This part carries the elbow motor in a robot's upper arm and sets the tension of its belt. Origin is the motor's axis, and x points to the driven pulley. The motor weighs 1.6 kg and has a 60 mm square flange, a 50 mm pilot 3 mm high, and four M4 threads on a 70 mm circle. The arm's inside forces the motor to sit turned, so those threads lie at 83°, 173°, 263° and 353° from x.

The flange is flush with the arm's machined face, in a 66 mm square opening turned with the motor. The face has M4 threads, 8 mm deep, at (±28, ±29). A cover leaves a 90 mm square of room along x, with its corners cut back to 52 mm from the axis. The pulley's rim starts 13.5 mm above the face, and its hub, 30 mm across, 5.5 mm above it. The belt pulls with up to 150 N, 19.5 mm up, and needs 3 mm of adjustment along x. Yearly need: 300.

Two screw patterns have to share a small plate: the motor's, turned by 38°, and the arm's, square to the belt. The turn helps, because the motor's screws then sit about 23 mm or more from the arm's, centre to centre, and the heads don't meet.

I use a laser-cut S235 plate, 84 mm square and 4 mm thick, zinc plated. The arm's screws sit in slots 4.5 mm wide that allow 3 mm of travel. Corner radii of 26 mm bring the corners in to 48.6 mm from the axis, or about 50 mm with the plate fully slid, so they clear the cover. They still leave 5 mm of steel round the slots.

A 50.3 mm hole centres the motor. With 4 mm screw heads the stack is 8 mm high, below the pulley's rim at 13.5 mm and well outside its hub. Beside its slot, the head of each arm screw bears on only about 7 mm² of steel, and 5 kN would crush that at some 700 MPa. So these screws are tightened to 1.2 N m. That gives about 1.5 kN a screw and 210 MPa under the head, and friction at 0.15 holds 0.9 kN against a 150 N pull.

The part in CadQuery (millimetres):

```python
"""J3 motor plate."""

import cadquery as cq

CLEAR = {2.5: 2.9, 3: 3.4, 4: 4.5, 5: 5.5, 6: 6.6}

# motor
pilot, pcd, motor_m = 50, 70, 4

# plate
length, width, corner, thick = 84, 84, 26, 4
screw_x, screw_y, plate_m = 28, 29, 4
twist = 38  # the motor's turn in degrees, which the arm's inside forces

TENSION = 3  # travel in the slots that tighten a belt

result = (
    cq.Workplane("XY")
    .box(length, width, thick, centered=(True, True, False))
    .edges("|Z")
    .fillet(corner)
    .faces(">Z")
    .workplane(origin=(0, 0, 0))
    .hole(pilot + 0.3)
    .faces(">Z")
    .workplane(origin=(0, 0, 0))
    .polarArray(pcd / 2, 45 + twist, 360, 4)
    .hole(CLEAR[motor_m])
    .faces(">Z")
    .workplane(origin=(0, 0, 0))
    .rarray(2 * screw_x, 2 * screw_y, 2, 2)
    .slot2D(TENSION + CLEAR[plate_m], CLEAR[plate_m])
    .cutThruAll()
)
```
